- The last sheet of a servo motor's inner stator pack, a star of 12 teeth. It closes the pack so that no peg stands out, and carries flux like the others.
- Datum: axis, first tooth at 0°, one every 30°.
- The pack it must match: 0.5 mm sheets, bore 84 mm, teeth 11.2 mm wide from radius 43.2 to 55.62 mm, shoes joined by 0.5 mm bridges at the bore.
- Pegs of the sheet below: one on each tooth at radius 49 mm, 2.02 mm across and 0.3 mm high. Their places scatter by up to 0.08 mm against this sheet's features.
- It must centre itself on the pegs and stay on during handling; later the outer ring grips it.
- Each tooth takes its own moulded insulator, which slides on from outside with 0.15 mm of play over this sheet's face, and is glued. Winding at 120 °C.
- 30,000 a year, from the tooling of the other sheets.

It has to look like its pack, so it is the same 0.5 mm electrical steel, stamped in the same die, with openings where the others have pegs.

Twelve tight round holes would be the obvious way, but with 0.08 mm of scatter they wouldn't all meet their pegs. A sheet has only two shifts and one turn to fix. Three radial slots do that, on the teeth at 0°, 120° and 240°. Each is 2 mm wide, so its flanks grip the 2.02 mm peg by 0.02 mm, and 2.5 mm long, so the peg may stand about 0.24 mm further in or out.

The other nine pegs stand free in 2.5 mm holes, with (2.5 - 2.02) / 2 = 0.24 mm all round. A hole leaves (11.2 - 2.5) / 2 = 4.35 mm of tooth on each side.

The pegs are 0.3 mm high in a 0.5 mm sheet, so each insulator gets a flat face.

The model, in FreeCAD:

```python
"""Stator end lamination."""

import math
import FreeCAD as App
import Part
from FreeCAD import Vector

SHEET = 0.5
PEG_D, PEG_H, PEG_PRESS = 2, 0.3, 0.02
PEG_SLOTS, PEG_ROOM = 3, 2.5  # radial slots of this length centre an end sheet and grip their pegs; the other pegs stand free in holes of this size
TEETH = 12
STATOR_BORE = 84
TOOTH_W = 11.2
SHOE_AT = 43.2
TOOTH_END = 55.6
TOOTH_PRESS = 0.02
BRIDGE_T, BRIDGE_W, SLOT_R, NOTCH_R = 0.5, 3, 0.5, 0.3
TOOTH_PEG_AT = 49


def lean(height, angle):
    return height * math.tan(math.radians(angle))


def polar(radius, angle):
    return radius * math.cos(math.radians(angle)), radius * math.sin(math.radians(angle))


def turned(point, angle):
    c, s = polar(1, angle)
    return point[0] * c - point[1] * s, point[0] * s + point[1] * c


HALF_SLOT = 180 / TEETH
TOOTH_PEGS = [polar(TOOTH_PEG_AT, 2 * HALF_SLOT * k) for k in range(TEETH)]


def rounded_face(corners):
    """A face from its corners (x, y, radius)."""
    points = [Vector(x, y, 0) for x, y, radius in corners]
    arcs = []
    for i, (x, y, radius) in enumerate(corners):
        point = points[i]
        back = (points[i - 1] - point).normalize()
        ahead = (points[(i + 1) % len(points)] - point).normalize()
        half = back.getAngle(ahead) / 2
        reach = radius / math.tan(half)
        middle = point + (back + ahead).normalize() * (radius / math.sin(half) - radius)
        arcs.append((point + back * reach, middle, point + ahead * reach))
    edges = []
    for i, (start, middle, stop) in enumerate(arcs):
        edges.append(Part.LineSegment(arcs[i - 1][2], start).toShape())
        edges.append(Part.Arc(start, middle, stop).toShape())
    return Part.Face(Part.Wire(edges))


def round_the_teeth(side):
    """A closed outline from the corners (u, t, radius) on one side of a tooth, from its axis to the slot's middle."""
    tooth = [*[(u, -t, radius) for u, t, radius in side[::-1] if math.degrees(math.atan2(t, u)) < HALF_SLOT - 0.01], *side]
    corners = [(*turned((u, t), 2 * HALF_SLOT * k), radius) for k in range(TEETH) for u, t, radius in tooth]
    return rounded_face(corners)


def star_outline():
    """Each tooth with its shoe, and the notch that leaves a bridge to the next shoe."""
    shoe_t = lean(SHOE_AT, HALF_SLOT) - BRIDGE_W / 2 / math.cos(math.radians(HALF_SLOT))
    bridge = turned((STATOR_BORE / 2 + BRIDGE_T, -BRIDGE_W / 2), HALF_SLOT)
    return round_the_teeth([(TOOTH_END + TOOTH_PRESS, TOOTH_W / 2, SLOT_R), (SHOE_AT, TOOTH_W / 2, SLOT_R), (SHOE_AT, shoe_t, NOTCH_R), (*bridge, NOTCH_R)])


def end_openings(pegs):
    """An end sheet's slots as (place, angle), spread as evenly as the pegs allow, and the places of its clearance holes."""
    gripped = [pegs[round(k * len(pegs) / PEG_SLOTS)] for k in range(PEG_SLOTS)]
    return [((x, y), math.degrees(math.atan2(y, x))) for x, y in gripped], [peg for peg in pegs if peg not in gripped]


def make_slot(length, width, height):
    """A slot along x with round ends, centred on the origin."""
    r = width / 2
    h = length / 2 - r
    wire = Part.Wire([
        Part.LineSegment(Vector(-h, -r, 0), Vector(h, -r, 0)).toShape(),
        Part.Arc(Vector(h, -r, 0), Vector(h + r, 0, 0), Vector(h, r, 0)).toShape(),
        Part.LineSegment(Vector(h, r, 0), Vector(-h, r, 0)).toShape(),
        Part.Arc(Vector(-h, r, 0), Vector(-h - r, 0, 0), Vector(-h, -r, 0)).toShape(),
    ])
    return Part.Face(wire).extrude(Vector(0, 0, height))


def make_lamination(outline, bore, pegs, end):
    """A sheet whose pegs wedge in the pits of the next one; the end sheet of a pack has slots and holes for them."""
    lamination = outline.extrude(Vector(0, 0, SHEET)).cut(bore.extrude(Vector(0, 0, SHEET)))
    if end:
        slots, holes = end_openings(pegs)
        slot = make_slot(PEG_ROOM, PEG_D, SHEET)
        openings = [slot.rotated(Vector(0, 0, 0), Vector(0, 0, 1), angle).translated(Vector(x, y, 0)) for (x, y), angle in slots]
        openings += [Part.makeCylinder(PEG_ROOM / 2, SHEET, Vector(x, y, 0)) for x, y in holes]
        return lamination.cut(openings)
    pits = [Part.makeCylinder(PEG_D / 2, PEG_H, Vector(x, y, 0)) for x, y in pegs]
    studs = [Part.makeCylinder((PEG_D + PEG_PRESS) / 2, PEG_H, Vector(x, y, SHEET)) for x, y in pegs]
    return lamination.cut(pits).multiFuse(studs).removeSplitter()


end = True

bore = Part.Face(Part.Wire(Part.makeCircle(STATOR_BORE / 2)))
result = make_lamination(star_outline(), bore, TOOTH_PEGS, end)
Part.show(result)
```
